This is the lower guard round a robotic mower's sides and tail. It keeps feet from the blades, which sweep 100 mm round (0, −135), and must clear the ground by at least 35 mm. Datum: ground under the drive axle's middle, y forward, z up.

- The chassis tub passes through it, 285 mm wide at the tail and 246 mm further forward.
- Its downward-facing seats have pilots for 4.2 mm screws: (±137, −147) and (±137, −167) at z 120.5; (±147, −226) and (±92, −350) at z 108.
- Two upright tub ribs locate it: 1.8 mm thick at their feet at z 97 and 2.0 mm at z 108, at (±66, −351), pointing 54° back from sideways.
- Drive wheels reach back to y −100.
- Caster wheels, Ø70 × 38, swivel about (±115.5, −284), axle 21 mm off.
- The shell's rim above is at z 104, its tail at y −406. Fingers must get in under it to lift the mower.

Sun, rain, knocks. 30,000 a year.

Sun and knocks on a large visible part point to ASA, injection moulded with a 2.5 mm wall. The lower edge is at z 43, and the walls keep a shoe at least 85 mm from the blade circle. The front ends stop at y −104, 4 mm behind the wheels.

The top turns inward over a 28 mm radius to a ledge that lies under the eight screw seats, with a step up to z 120.5 for the four forward ones. The opening for the tub leans 3°, so that core and cavity close on each other without scraping. Slots in its edge take the two locating ribs. They lean 3° as well, so they are sized at the ledge that they cut through: 2.2 mm at z 108 round ribs of 2.0 mm, which leaves 0.1 mm on each side. With the same play set above the step, at z 122.5, they would open to 3.5 mm at z 108. That would leave 0.75 mm on each side, and the ribs would locate nothing, as the screws have only 0.3 mm all round in their 4.8 mm holes.

Ten upright ribs stiffen the wall. They are shallow at the bottom, where the casters swing, and deep at the top.

In the tail a trough gives room for the fingers. Its rear wall ends at z 86, leaving 18 mm under the shell's rim. Two 4 mm slots through that wall let the rain out.

CAD program (CadQuery, mm):

```python
"""Skirt."""

import math
import cadquery as cq

SIDES = (-1, 1)


def mirrored(half):
    """A whole outline from its right half, listed from the tail to the nose."""
    return [*half, *[(-x, *rest) for x, *rest in reversed(half) if x]]


def pairs(*places):
    """Each place on the left and on the right."""
    return [(s * x, *rest) for x, *rest in places for s in SIDES]


def rect(x0, x1, y0, y1, radius=0):
    x0, x1 = sorted((x0, x1))
    return [(x0, y0, radius), (x1, y0, radius), (x1, y1, radius), (x0, y1, radius)]


def centred(width, length, radius=0, x=0, y=0):
    return rect(x - width / 2, x + width / 2, y - length / 2, y + length / 2, radius)


def turned_about(corners, x, y, angle):
    """An outline turned by an angle and set down at x, y."""
    c, s = math.cos(math.radians(angle)), math.sin(math.radians(angle))
    return [(x + c * u - s * v, y + s * u + c * v, *rest) for u, v, *rest in corners]


def bow(y, radius, angle, x, corner):
    """An arc across the centreline with its crown at y: its apex, and the corner where its tangent reaches x."""
    apex = y + radius * (1 / math.cos(math.radians(angle)) - 1)
    return (0, apex, abs(radius)), (x, apex - math.copysign(x, radius) * math.tan(math.radians(angle)), corner)


DRAFT = 1
RIB_DRAFT = 0.6
SHUT_OFF = 3  # lean of the faces where cavity and core meet
SKIN = 2.5  # covers
LARGE = 4.2
CLEAR = {LARGE: 4.8}
FLOOR_Z = 94
TUB_PLAN = mirrored([(48, -367, 30), (142.5, -299, 12), (142.5, -238, 15), (123, -203, 15), (123, -41.5, 5), (106.8, -41.5, 8),
                     (106.8, 41.5, 8), (122.5, 41.5, 4.6), (111, 66, 15), (111, 84, 10), (126.5, 95, 8), (126.5, 121, 12)])
SKIRT_KEYS = [(66, -351, -54)]
SKIRT_EARS = [(137, -147), (137, -167), (147, -226), (92, -350)]
TAIL = bow(-406, -260, 29, 178, 97)
SKIRT_PLAN = mirrored([*TAIL, (190, -80)])
SKIRT_ENDS = mirrored([(200, -420), (200, -150), (184, -104, 3)])
SKIRT_Z, SKIRT_TOP_Z, SKIRT_COVE, SKIRT_STEP_Z, SKIRT_STEP = 43, 108, 28, 120.5, (154, -219)
SKIRT_RIBS = [(186, -158, 0), (184, -209, 0), (181.5, -260, 0), (161, -344, -37), (120, -376, -62)]  # x, y, heading
GRIP_W, GRIP_Z, GRIP_Y = 122, 66, -370.5
GRIP_DRAINS, GRIP_DRAIN = pairs((50, -400)), (4, 16)  # slots down the hand hold's rear wall let the rain out


def outline(corners, z=0, inset=0):
    """A closed line at z through corners (x, y, radius), moved inward by the inset."""
    corners = [(cq.Vector(c[0], c[1], 0), c[2] if len(c) > 2 else 0) for c in corners]
    if sum(a.cross(b).z for (a, _), (b, _) in zip(corners, corners[1:] + corners[:1])) < 0:
        corners.reverse()
    bends = []
    for k, (point, radius) in enumerate(corners):
        coming = (point - corners[k - 1][0]).normalized()
        going = (corners[(k + 1) % len(corners)][0] - point).normalized()
        half = math.atan2(coming.cross(going).z, coming.dot(going)) / 2
        inward, sense = cq.Vector(0, 0, 1).cross(coming + going).normalized(), math.copysign(1, half)
        point = point + inward * (inset / math.cos(half))
        radius = max(radius - sense * inset, 0.4) if radius else 0
        reach = radius * math.tan(abs(half))
        bends.append((point - coming * reach, point + inward * (sense * radius * (1 / math.cos(half) - 1)), point + going * reach))
    edges = []
    for (start, middle, end), (following, _, _) in zip(bends, bends[1:] + bends[:1]):
        if (end - start).Length > 1e-6:
            edges.append(cq.Edge.makeThreePointArc(start, middle, end))
        if (following - end).Length > 1e-6:
            edges.append(cq.Edge.makeLine(end, following))
    return cq.Wire.assembleEdges(edges).moved(cq.Location((0, 0, z)))


def prism(corners, z0, z1, draft=DRAFT, inset=0):
    """An outline at z0, extruded to z1 and narrowing on its way by the draft."""
    if draft < 0:
        return prism(corners, z1, z0, -draft, inset + abs(z1 - z0) * math.tan(math.radians(draft)))
    face = cq.Face.makeFromWires(outline(corners, 0, inset))
    solid = cq.Solid.extrudeLinear(face, cq.Vector(0, 0, abs(z1 - z0)), draft)
    return (solid if z1 > z0 else solid.mirror("XY")).moved(cq.Location((0, 0, z0)))


def skirt_keys():
    return [turned_about(rect(-1, 5, -0.9, 0.9), s * x, y, heading if s > 0 else 180 - heading) for x, y, heading in SKIRT_KEYS for s in SIDES]


def skirt_hull(inset):
    """The skirt as a full body with its cove, smaller by the inset."""
    step = centred(2 * SKIRT_STEP[0] + 2 * SKIN, 200, 6, y=SKIRT_STEP[1] - SKIN + 100)
    return (
        cq.Workplane(obj=prism(SKIRT_PLAN, SKIRT_Z - inset, SKIRT_TOP_Z - inset, inset=inset))
        .faces(">Z").edges("not >Y").fillet(SKIRT_COVE - inset)
        .union(prism(step, SKIRT_TOP_Z - 8, SKIRT_STEP_Z - inset, inset=inset))
        .intersect(prism(SKIRT_ENDS, SKIRT_Z - inset, SKIRT_STEP_Z + 1, inset=inset))
    )


def grip(inset):
    """The hand hold in the tail."""
    return cq.Solid.makeLoft([
        outline(rect(-GRIP_W / 2, GRIP_W / 2, -420, GRIP_Y, 4), GRIP_Z + inset, inset),
        outline(rect(-GRIP_W / 2 - 22, GRIP_W / 2 + 22, -420, GRIP_Y + 1, 4), SKIRT_TOP_Z + 1, inset),
    ], True)


def skirt_openings():
    """The way for the tub and its keys, and the open front."""
    return [prism(TUB_PLAN, SKIRT_STEP_Z + 2, FLOOR_Z, -SHUT_OFF, -0.8), prism(rect(-174, 174, -112, -30), SKIRT_Z - 5, SKIRT_STEP_Z + 2, SHUT_OFF),
            *[prism(key, SKIRT_TOP_Z + 1, FLOOR_Z, -SHUT_OFF, -0.15) for key in skirt_keys()]]  # 2.2 wide at the ledge's top, where they locate the skirt


def make_skirt():
    room = skirt_hull(SKIN).cut(grip(0))
    for x, y, heading in SKIRT_RIBS:
        for s in SIDES:
            at = (s * x, y, heading if s > 0 else 180 - heading)
            room = room.cut(cq.Solid.makeLoft([
                outline(turned_about(rect(-4.5, 6, -0.5, 0.5), *at), SKIRT_Z + 2),
                outline(turned_about(rect(-40, 7, -1.2, 1.2), *at), SKIRT_STEP_Z - 1),
            ], True))

    # the hand hold keeps a low rear wall
    hollow = cq.Workplane(obj=prism(SKIRT_PLAN, GRIP_Z, 86, -RIB_DRAFT, 3.7)).union(prism(centred(300, 100, y=-390), 86, SKIRT_STEP_Z, 0))
    for at in GRIP_DRAINS:
        hollow = hollow.union(prism(centred(*GRIP_DRAIN, 0, *at), GRIP_Z, SKIRT_TOP_Z, -DRAFT))
    hollow = hollow.intersect(grip(SKIN))

    ears = (
        cq.Workplane("XY", origin=(0, 0, SKIRT_TOP_Z - SKIN))
        .pushPoints(pairs(*SKIRT_EARS))
        .circle(CLEAR[LARGE] / 2)
        .extrude(SKIRT_STEP_Z - SKIRT_TOP_Z + SKIN)
    )
    return skirt_hull(0).cut(room.add(hollow).add(skirt_openings())).cut(ears)


result = make_skirt()
```
